At the foot of a lift mast's inner frame, one crossbar joins the two rails and gathers the lifting forces. The rails' flat back faces lie in one plane, the datum; each is 50 mm wide, and they measure 664 mm over their outsides. A hydraulic cylinder pushes down with 32 kN in the middle, 60 mm ahead of the datum, through a bracket 200 mm wide and 50 mm high that joins the bar's front with room for a fillet above and below. Two chains pull up with 9.6 kN each, on M16 shanks 237 mm either side of the middle and 41 mm behind the datum. Another frame passes 90 mm behind it, and with the mast down a fixed beam stands 67 mm behind it, its top level with the bracket's underside. -25 °C, 150 a year.

The cylinder pushes down in the middle while chains and rails hold up the ends, so the bar bends with about 3.4 kNm. Because the push is ahead of the bar, it also twists it, with about 1.6 kNm on each side.

A solid bar of S355, 60 mm deep and 80 mm high, takes both: 3.4 kNm / 64 cm³ = 53 MPa in bending and about 24 MPa of shear from the twist. A tall, thin bar would bend less but twist far more.

The height leaves 15 mm above and below the bracket for its weld. The depth puts 10 mm of steel behind the 17.5 mm chain holes, which go straight down through the bar. Behind the bar, 7 mm stay free to the fixed beam.

It is sawn to 652 mm, so each end stops 6 mm inside the rail's outer face and leaves a ledge for the weld. Two drilled holes are the only machining.

The model, in FreeCAD:

```python
"""Foot tie. The datum, the rails' back faces, lies at x = 483, with +x to the rear; z = 0 is the bar's mid-height."""

import FreeCAD as App
import Part
from FreeCAD import Vector

LEFT, RIGHT = -1, 1
SIDES = (LEFT, RIGHT)
CLEAR = {3: 3.4, 4: 4.5, 5: 5.5, 6: 6.6, 8: 9, 10: 11, 12: 13.5, 14: 15.5, 16: 17.5, 20: 22, 24: 26}
RAIL_DEPTH = 180
RAIL_WIDTH = 50
RAIL_GAP = 4
RAIL_X = 393
OUTER_Y = 440
INNER_Y = OUTER_Y - 2 * (RAIL_WIDTH + RAIL_GAP)
RAIL_BACK = RAIL_X + RAIL_DEPTH / 2
TIE_X = 675
TIE_T = 20
FOOT_TIE_T = 60
INNER_TIE_Y = INNER_Y - 6
ANCHOR_LUG_L = 16
STAGE_R = 57.5
STAGE_CHAIN_Y = 237
STAGE_SHEAVE_X = TIE_X - TIE_T - ANCHOR_LUG_L - STAGE_R
BAR_H = 80
STAGE_ANCHOR_X = STAGE_SHEAVE_X - STAGE_R

bar = Part.makeBox(FOOT_TIE_T, 2 * INNER_TIE_Y, BAR_H, Vector(RAIL_BACK, -INNER_TIE_Y, -BAR_H / 2))
holes = [
    Part.makeCylinder(CLEAR[16] / 2, BAR_H + 2, Vector(STAGE_ANCHOR_X, side * STAGE_CHAIN_Y, -BAR_H / 2 - 1))
    for side in SIDES
]

result = bar.cut(holes)
Part.show(result)
```
